This part holds the wound core of a 400 W servo motor, carries its heat forward and joins the two end castings. Measure from your front face and the axis, Y up.

- Core: steel, 54.10 mm diameter, from 4 to 54 mm. It reacts 3.8 N m at up to 100 °C. A 2 mm dowel centred on its rim, at 255° from +X, clocks it.
- End castings: faces 69 mm apart; 53.98 mm spigots enter 2.5 mm at the front and 2 mm at the rear.
- M3 tie screws run through at (±15, ±25.4). Cover screws reach 2.5 mm in from the rear at (±26.3, ±13.5).
- Keep within a 60 mm square, clear of M5 screw heads at (±24.75, ±24.75).
- On top, a plug 9.6 mm wide enters at 62.8 to 66.4 mm. The outlet's M2 screws sit at x ±9, 57.1 and 65.9 mm; an M3 earth screw at x 1.5, 59.3 mm.
- A 27 × 23 mm nameplate goes on +X.

We need 20,000 a year.

The section is the same along all 69 mm, so I extrude it in 6063-T6. The corner flutes, the eight 3.4 mm screw ways and the dowel's groove then cost no machining.

The bore is extruded at 52.5 mm and cut to 54.01 mm. A rib 1.2 mm wide is left standing, and its rear face, 4 mm in, is the core's stop. The core is 0.09 mm tight when cold. Heated to 180 °C, the bore grows by 54 × 23e-6 × 160 = 0.2 mm, so the core drops in. At 100 °C about 0.04 mm of grip remains. The torque needs only 0.11 MPa of pressure at a friction of 0.15.

The web between a tie screw's way and the bore is just 0.8 mm, the price of staying within 60 mm. The plug's slot is 4.6 × 11.6 mm, which leaves 0.5 mm each way along the axis. The nameplate lies in a seat 0.3 mm deep.

The model, in CadQuery:

```python
"""Frame. Z runs rearward from its front face; each value named _S is measured from the motor's mounting face, 18 mm ahead of that."""

import math
import cadquery as cq

SIZE = 60
TOP_HALF, SIDE_HALF = 18.5, 17  # half widths of the flats between the flutes
FLUTE, FLUTE_R, EDGE_R = 20.7, 3, 1  # root of a flute, which clears an M5 head
FRAME_S = 18
REAR_S = 87
TIE_AT = (15, 25.4)
COVER_SCREW_AT = (26.3, 13.5)
LEAD_IN = 0.4
M3_CLEAR = 3.4
FRAME_L = REAR_S - FRAME_S
FRAME_BORE, EXTRUDED_BORE, REGISTER_DEPTH = 54.01, 52.5, 2.8
LABEL_SEAT_L, LABEL_SEAT_H, LABEL_SEAT_DEPTH, LABEL_SEAT_R = 30, 25, 0.3, 2.5
OUTLET_S, OUTLET_SCREW_AT = 79.5, (4.4, 9)
PLUG_WAY_L, PLUG_WAY_W, PLUG_WAY_R, PLUG_WAY_X = 11.6, 4.6, 1.6, -3.1  # the slot under the outlet that the phase plug goes through, with room for the stack's tolerance
EARTH_AT = (2.2, -1.5)
STACK_S = 22
STATOR_OD = 54.1
DOWEL_ANGLE = 255
DOWEL_D = 2
DOWEL_WAY = 2.2


def polar(radius, degrees):
    return radius * math.cos(math.radians(degrees)), radius * math.sin(math.radians(degrees))


def corners(x, y):
    return [(x, y), (-x, y), (-x, -y), (x, -y)]


def body_corners():
    """The fluted section that brackets, frame and cover share."""
    half = SIZE / 2
    right = [(TOP_HALF, -half), (FLUTE, -FLUTE), (half, -SIDE_HALF), (half, SIDE_HALF), (FLUTE, FLUTE), (TOP_HALF, half)]
    return right + [(-x, y) for x, y in reversed(right)]


bore, rib, stop, c = FRAME_BORE / 2, EXTRUDED_BORE / 2, STACK_S - FRAME_S, LEAD_IN

body = cq.Workplane("XY").polyline(body_corners()).close().extrude(FRAME_L)
flute_roots = cq.selectors.BoxSelector((-FLUTE - 1, -FLUTE - 1, 0), (FLUTE + 1, FLUTE + 1, FRAME_L))
body = body.edges("|Z").edges(flute_roots).fillet(FLUTE_R)
body = body.edges("|Z and (<X or >X or <Y or >Y)").fillet(EDGE_R)

# screw ways
screw_ways = (
    cq.Workplane("XY")
    .pushPoints(corners(*TIE_AT) + corners(*COVER_SCREW_AT))
    .circle(M3_CLEAR / 2)
    .extrude(FRAME_L)
)

# for the stator's dowel
dowel_way = (
    cq.Workplane("XY")
    .pushPoints([polar(STATOR_OD / 2 - DOWEL_D, DOWEL_ANGLE)])
    .slot2D(2 * DOWEL_D + DOWEL_WAY, DOWEL_WAY, DOWEL_ANGLE)
    .extrude(FRAME_L)
)

# front register, the stator's shoulder, and its bore
inside = (
    cq.Workplane("XZ")
    .polyline([(0, 0), (bore + c, 0), (bore, c), (bore, REGISTER_DEPTH), (rib, REGISTER_DEPTH), (rib, stop), (bore, stop), (bore, FRAME_L - c), (bore + c, FRAME_L), (0, FRAME_L)])
    .close()
    .revolve(360, (0, 0, 0), (0, 1, 0))
)

# seat of the nameplate, open at the front face
label_seat = (
    cq.Workplane("XY")
    .box(LABEL_SEAT_DEPTH, LABEL_SEAT_H, 2 * LABEL_SEAT_L, centered=(False, True, True))
    .edges("|X")
    .fillet(LABEL_SEAT_R)
    .translate((SIZE / 2 - LABEL_SEAT_DEPTH, 0, 0))
)

outlet = cq.Plane(origin=(0, SIZE / 2, OUTLET_S - FRAME_S), xDir=(0, 0, -1), normal=(0, 1, 0))
plug_way = (
    cq.Workplane(outlet)
    .center(PLUG_WAY_X, 0)
    .rect(PLUG_WAY_W, PLUG_WAY_L)
    .extrude(-SIZE / 4)
    .edges("|Y")
    .fillet(PLUG_WAY_R)
)
earth_hole = cq.Workplane(outlet).pushPoints([EARTH_AT]).circle(3 / 2).extrude(-SIZE / 4)  # M3
outlet_holes = cq.Workplane(outlet).pushPoints(corners(*OUTLET_SCREW_AT)).circle(2 / 2).extrude(-SIZE / 4)  # M2

result = (
    body.cut(screw_ways)
    .cut(dowel_way)
    .cut(inside)
    .cut(label_seat)
    .cut(plug_way)
    .cut(earth_hole)
    .cut(outlet_holes)
)
```
